A 55 kg walking robot stands on flat aluminium foot plates. They need a layer between metal and floor that grips and softens each step.

- The plate's outline has corners at (−80, ±40) with radius 28, (110, ±50) with radius 100 and (170, ±44) with radius 36, in mm from the ankle, X forward. Nothing may stand out beyond it.
- Four M5 countersunk screws, with heads 11.2 mm across and flush with the plate's underside, are at X −34 and 25, Y ±8. They must stay reachable with a hex key.
- The whole weight, 540 N, may stand on one foot.
- At most 8 mm may be added below the plate.
- Smooth, dry indoor floors.
- Quantity: 600 a year.

Grip and some give call for rubber, and natural rubber has both on a dry floor. A flat layer of one thickness can be cut from sheet with a simple die, so no mould is needed.

I choose 5 mm. A thicker layer would cushion more but let the foot rock under the ankle's control. Spread over the foot, the weight presses with only about 0.025 MPa.

The outline follows the plate exactly, so that the full area carries and no lip catches on the floor. The sheet is bonded on with contact adhesive, which leaves the tread free of screws. Four 12 mm holes lie over the screw heads, with 0.4 mm to spare all round, and the foot can be taken off without peeling the rubber away. The piece is symmetrical and fits either foot.

The model, in CadQuery:

```python
"""Sole."""

import cadquery as cq

SOLE = 5
HEEL = -80
TOE = 170
FOOT_HALF = 50

ANKLE_BOLTS = [(x, y) for x in (-34, 25) for y in (8, -8)]

footprint = [
    (HEEL, -40),
    (110, -FOOT_HALF),
    (TOE, -44),
    (TOE, 44),
    (110, FOOT_HALF),
    (HEEL, 40),
]

sole = (
    cq.Workplane("XY")
    .polyline(footprint)
    .close()
    .extrude(SOLE)
    .edges("|Z and (<Y or >Y)")
    .fillet(100)
    .edges("|Z and >X")
    .fillet(36)
    .edges("|Z and <X")
    .fillet(28)
    .faces(">Z")
    .workplane(origin=(0, 0, SOLE))
    .pushPoints(ANKLE_BOLTS)
    .hole(12)
)

result = sole
```
